- Stops unfiltered dust from slipping past the filter where clean air leaves a vacuum's bin.
- Place: between the bin's front wall and a filter box that is lowered in from above. The faces are 2.1 mm apart.
- Datum: middle of the outlet, at the top edge of the bin's wall.
- Outlet in the wall: 28 wide, from the top edge down to 8 below it. The box has a matching opening, 28 × 7.
- Along the top edge a cover plate, welded on after this part is in, reaches 1.1 mm over the gap. A rubber collar round the box closes the rest.
- The box reaches 17 below the datum, and ends 18.5 from the middle on one side, where its upright corner is rounded to 3.
- The owner lifts the box out to clean it, so this part is rubbed each time and must stay behind.
- Up to 5,000 Pa across it; fine dust. 100,000 a year.

The outlet runs right up to the wall's top edge, which leaves no room for a closed ring. The seal is therefore a U, open at the top, where the cover plate and the box's collar take over. Its two legs stand 1 mm above the wall's top edge, so that plate and collar press them there too. Level with the edge, they would only touch, with no squeeze: cut 0.5 mm short, each would leave dust a slot of 0.5 × 2.1 mm. With the extra 1 mm, such a leg is still squeezed by 0.5 mm.

It is die-cut from 3 mm closed-cell foam and glued to the bin's wall, so it stays there when the box comes out. In the 2.1 mm gap it is squeezed by 30 %, enough to seal fine dust while the box still goes down by hand. But the free foam stands up to 0.9 mm in the box's way, and the box's lower edge is square: it can catch on the foam and peel it off. The box's designer is asked for a 1 mm chamfer along the front of that edge, which leaves 0.4 mm of the box's 1.4 mm wall. This clears the foam only if the box goes in centred: the cover plate's opening lets it come 1 mm nearer the wall, and then 0.9 mm of foam still lies under the edge. Whether the foam stays on must be tried on samples, with the box put in by hand again and again, also hard against the front of the opening.

Up to the wall's top edge, the inside of the U is 28 × 8 mm, equal to the outlet, and takes nothing from the air's path. All three bars are 4 mm wide, which with the legs' extra 1 mm makes the piece 36 × 13 mm. Near the box's end the side bar spans 14 to 18 mm from the middle. The box's rounded corner begins at about 15.5 mm, so the bar is pressed fully along its inner part and hardly at its outer edge.

CAD program (build123d, mm):

```python
"""Outlet seal. A U between the filter's box and the bin's wall, so that no dust passes the filter by; the bin's top and the box's collar close it."""

from build123d import *

OUTLET_W = 28
OUTLET_H = 8
FOAM_T = 3
LEG_RISE = 1   # the legs stand so far above the wall's top edge, and are pressed by the bin's top and the box's collar


def rect(x0, x1, y0, y1, r=0):
    with BuildSketch() as sketch:
        with Locations(((x0 + x1) / 2, (y0 + y1) / 2)):
            RectangleRounded(abs(x1 - x0), abs(y1 - y0), r) if r else Rectangle(abs(x1 - x0), abs(y1 - y0))
    return sketch.face()


outline = rect(-OUTLET_W / 2 - 4, OUTLET_W / 2 + 4, -OUTLET_H - 4, LEG_RISE) - rect(-OUTLET_W / 2, OUTLET_W / 2, -OUTLET_H, LEG_RISE + 1)
thick = FOAM_T

with BuildPart() as part:
    with BuildSketch():
        add(outline)
    extrude(amount=thick)

result = part.part
```
